- 2,000 a year, for a hand-cranked rotary table used among chips and cutting oil.
- It carries the worm shaft in the table's head. Turning it by hand sets the tooth mesh, and a quarter turn takes the worm out of teeth that engage by 1.2 mm. The worm's height is not critical.
- Datum: shaft axis at the worm's middle; distances run outward.
- Head: 20 mm bore from 17 to 55 mm, its axis 1.5 mm below the shaft's when in mesh. A split in the bore can grip the sleeve.
- Head's M5 screw: 3.5 mm dog point, from below at 24 mm. It must stop both end positions, adjust the mesh and keep the sleeve in.
- Shaft: 10 mm journal; 14 mm flange bearing at 18 mm; 20 mm thrust washer at 60 mm.
- Dial: 36 mm across, starts at 64.8 mm and is read against the sleeve.
- Thrust: 510 N either way.

The sleeve has to be bearing, mesh adjuster and release in one, so it is an eccentric, turned from free-cutting steel and blackened.

- **Offset:** the 10 mm bore lies 1.5 mm off the seat's centre. A quarter turn moves the worm 1.5 mm sideways, which leaves 0.3 mm between the tooth tips.
- **Slot:** 3.6 mm wide at 24 mm, so the dog holds the sleeve within 0.1 mm endways. Its floor is two flats, one for each end position. They meet the dog at a slant, so screwing it in or out shifts the mesh. The wall left under them is at least 2.6 mm.
- **Thrust faces:** the inner end takes the flange on 75 mm², and 510 N / 75 mm² is 7 MPa. A 21 mm recess at the outer end takes the washer.
- **Collar:** 40 mm across with 96 flutes for the fingers. Its 36 mm nose matches the dial, carries the reading line and stops 0.3 mm short of it.

The part in build123d (millimetres):

```python
"""Sleeve."""

from math import cos, radians, sin
from build123d import *

SLIP = 0.02  # play of a locating fit
EDGE = 0.5
BOSS_FACE = 55
BOLD = (1.191, 0.09)
FLUTE = (1.587, 0.22)
ECCENTRIC, SLEEVE_D, SLEEVE_FROM = 1.5, 20, 18
MESH_SWING = 90  # from the stop in mesh to the stop where the worm is furthest from the wheel
KEEP_AT = 24
KEEP_W = 3.6
KEEP_R = 8.5
DOG_D = 3.5
KEEP_SLANT = 25  # the slot's floor is two flats that the dog meets; a turn of the keeper alters the backlash by 0.15
KEEP_FLATS = (KEEP_SLANT - 90, MESH_SWING - KEEP_SLANT - 90)
KEEP_FLOOR = KEEP_R * cos(radians(KEEP_SLANT)) - DOG_D / 2 * sin(radians(KEEP_SLANT))
COLLAR_D, COLLAR_TO, SLEEVE_TO = 40, 60.5, 64.5
THRUST_D = 21
THRUST_AT = 60
SHAFT_D = 10
DIAL_D = 36
SLEEVE_TICKS = [(BOLD, 3.5, [90])]  # the dial is read at this line
COLLAR_FLUTES = [(FLUTE, 6, [360 * i / 96 for i in range(96)])]


def polar(r, angle):
    return r * cos(radians(angle)), r * sin(radians(angle))


def chamfered(corners):
    """The (diameter, z) points of a profile; a third number on a corner chamfers it."""
    places, points = [Vector(c[0] / 2, c[1]) for c in corners], []
    for i, (corner, place) in enumerate(zip(corners, places)):
        neighbours = places[i - 1], places[(i + 1) % len(places)]
        points += [place + (n - place).normalized() * corner[2] for n in neighbours] if len(corner) > 2 else [place]
    return [(2 * p.X, p.Y) for p in points]


def section(*corners):
    """The half section of a round piece."""
    with BuildSketch(Plane.XZ, mode=Mode.PRIVATE) as half:
        Polygon(*[(d / 2, z) for d, z in chamfered(corners)], align=None)
    return half.sketch


def graduation(d, z, ticks, way=1):
    """What is cut from a drum for its ticks, starting at its edge z."""
    return [Solid.make_cylinder(cutter / 2, length, Plane((*polar((d + cutter) / 2 - depth, a), z), polar(1, a), (0, 0, way)))
            for (cutter, depth), length, angles in ticks for a in angles]


COLLAR = [(0, SLEEVE_TO), (DIAL_D, SLEEVE_TO), (DIAL_D, COLLAR_TO), (COLLAR_D, COLLAR_TO, EDGE), (COLLAR_D, BOSS_FACE)]

with BuildPart() as sleeve:
    seat = section((0, SLEEVE_FROM), (SLEEVE_D - SLIP, SLEEVE_FROM, EDGE), (SLEEVE_D - SLIP, BOSS_FACE), (0, BOSS_FACE))
    revolve(Pos(0, -ECCENTRIC) * seat, Axis((0, -ECCENTRIC, 0), (0, 0, 1)))
    with Locations(*[Pos(0, -ECCENTRIC, KEEP_AT) * Rot(0, 0, angle) * Pos(KEEP_FLOOR, 0) for angle in KEEP_FLATS]):
        Box(SLEEVE_D, SLEEVE_D, KEEP_W, align=(Align.MIN, Align.CENTER, Align.CENTER), mode=Mode.SUBTRACT)
    revolve(section(*COLLAR, (0, BOSS_FACE)))
    with Locations((0, 0, SLEEVE_TO)):
        CounterBoreHole(SHAFT_D / 2, THRUST_D / 2, SLEEVE_TO - THRUST_AT)
    add(graduation(DIAL_D, SLEEVE_TO, SLEEVE_TICKS, -1) + graduation(COLLAR_D, COLLAR_TO, COLLAR_FLUTES, -1), mode=Mode.SUBTRACT)

result = sleeve.part
```
